- One of four legs under a cargo drone; it leans 10° outward toward its foot.
- Datum: the leg's lower end.
- Foot fitting: an octagonal socket 40.4 mm across flats and 25 mm deep, glued. An M4 bolt crosses it 14 mm up, and drain holes pass both flanks 5 mm up.
- Mounting blocks: 24 mm long, with the same octagonal bore, centred at 438 and 613 mm. An M4 locking screw in each reaches 3 mm into the leg from one side.
- Two clamp rings grip the outside at 271 and 385 mm.
- Hard landing: 540 N upward and 270 N sideways at the ground, 45 mm beyond the lower end.
- Rain can enter the open top.
- 240 a year, four per aircraft.

Bending just under the lower block decides this piece. Across the leg the two ground forces add up to 270 cos 10° + 540 sin 10° = 360 N. At 471 mm that makes 170 N m.

An octagonal 6061-T6 section, 40 mm across flats with a 1.2 mm wall, has a modulus of about 1,500 mm³. The stress is 112 MPa against a yield of 240. The flats also stop the fittings from turning. The section is extruded, sawn to 625 mm so that it ends flush with the upper block, then drilled and painted.

The lower end has 4.5 mm holes for the cross bolt and 4 mm drains below them, through both flanks, so water from the open top runs out. Two 4.2 mm holes in one face, at 438 and 613 mm, receive the blocks' locking screws. No hole lies at the most stressed section.

The model, in CadQuery:

```python
"""Leg."""

from math import sqrt
import cadquery as cq

CLEAR = {3: 3.4, 4: 4.5, 5: 5.5, 6: 6.6}
DRAIN_D = 4
LEG_W = 40
LEG_WALL = 1.2
LEG_CORNER = 4.2
LEG_BLOCK_L = 24
LEG_BLOCKS = (634, 459)
TEE_FLOOR = 21
TEE_BOLT_Z = 35
TEE_DRAIN_Z = 26  # rain that enters a leg's open top leaves here; cleared while the glue is wet
LEG_L = LEG_BLOCKS[0] + LEG_BLOCK_L / 2 - TEE_FLOOR


def octagon(width, height, cut, radius):
    x, y = width / 2, height / 2
    points = [(x, cut - y), (x, y - cut), (x - cut, y), (cut - x, y), (-x, y - cut), (-x, cut - y), (cut - x, -y), (x - cut, -y)]
    return cq.Sketch().polygon(points + points[:1]).vertices().fillet(radius).reset()


def leg_section(grow=0.0):
    width = LEG_W + 2 * grow
    return octagon(width, width, width * (1 - sqrt(0.5)), LEG_CORNER + grow)


TEE_HOLES = [(TEE_BOLT_Z, CLEAR[4]), (TEE_DRAIN_Z, DRAIN_D)]  # through both flanks of tee and leg

bar = (
    cq.Workplane("XY").placeSketch(leg_section()).extrude(LEG_L)
    .cut(cq.Workplane("XY").placeSketch(leg_section(-LEG_WALL)).extrude(LEG_L))
)

for z, d in TEE_HOLES:
    bar = bar.cut(cq.Workplane("YZ").center(0, z - TEE_FLOOR).circle(d / 2).extrude(LEG_W, both=True))

bar = bar.cut(
    cq.Workplane("XZ")
    .pushPoints([(0, station - TEE_FLOOR) for station in LEG_BLOCKS])
    .circle(4.2 / 2)
    .extrude(-LEG_W)
)

result = bar
```
